When a motor's coils are drawn into its stator, something must shut each slot, keep the wires out of the air gap and insulate them from the tooth lips. There are 24 slots a motor, so 480,000 pieces a year.

Radii from the motor's axis:
- The slot's mouth is 2 mm wide, between lips that lie from 27 to 27.8 mm.
- Behind the lips the slot is 3.9 mm wide, and its sides open outward at 15° to each other.
- A 0.2 mm film liner covers those sides and ends at 27.8 mm.
- The rotor turns at 26.7 mm and must never be touched.
- The core is 50 mm long; the liner stands out 2.5 mm at each end.
- The piece goes in with the coils, before varnishing. The winding may reach 130 °C.

A flat strip would leave a path past its edges to the iron, so the wedge is a U with its nose towards the mouth and its legs inside the liner.

The nose has an outer radius of 1.95 mm. It rests on the lips and bulges slightly into the mouth, to radius 27.55 mm, which leaves 0.85 mm to the rotor. The legs run out to radius 32 mm and lie flat on the liner for about 2.8 mm. Any path from wire to lip has to go round that lap, which the varnish then fills.

Polyester film 0.25 mm thick is stiff enough to slide in with the coils once folded, and costs little copper room. It is cut on a steel-rule die and folded hot. At 55 mm it is as long as the liner, so the lap continues to the ends of the cuffs.

CAD program (build123d, mm):

```python
"""Slot wedge. A U that bears on the tooth tips; its legs lie inside the liner and end 4.2 beyond the liner's edges."""

from math import cos, radians, sin, tan
from build123d import *

STACK_L = 50
SLOTS = 24
TOOTH_W = 3.4
SLOT_OUT_R = 38.4
SLOT_HALF = radians(180 / SLOTS)
SLOT_ROUND = (SLOT_OUT_R * sin(SLOT_HALF) - TOOTH_W / 2) / (1 + sin(SLOT_HALF))
LINER_T, WEDGE_T, WEDGE_R, WEDGE_END_R, CUFF = 0.2, 0.25, 29.5, 32, 2.5  # the wedge: centre of its nose, end of its legs


def slot_outline(inset, start, centre=SLOT_OUT_R - SLOT_ROUND):
    """The room on +x between two parallel-sided teeth, less inset: square at radius start, and round about radius centre."""
    r, mouth = centre * sin(SLOT_HALF) - TOOTH_W / 2 - inset, start * tan(SLOT_HALF) - (TOOTH_W / 2 + inset) / cos(SLOT_HALF)
    x, y = centre - r * sin(SLOT_HALF), r * cos(SLOT_HALF)
    with BuildSketch() as slot:
        with BuildLine():
            Polyline((x, y), (start, mouth), (start, -mouth), (x, -y))
            ThreePointArc((x, -y), (centre + r if centre > start else centre - r, 0), (x, y))
        make_face()
    return slot.sketch


with BuildPart() as wedge:
    with BuildSketch():
        add(slot_outline(LINER_T, WEDGE_END_R, WEDGE_R))
        add(slot_outline(LINER_T + WEDGE_T, WEDGE_END_R + 1, WEDGE_R), mode=Mode.SUBTRACT)
    extrude(amount=STACK_L / 2 + CUFF, both=True)

result = wedge.part
```
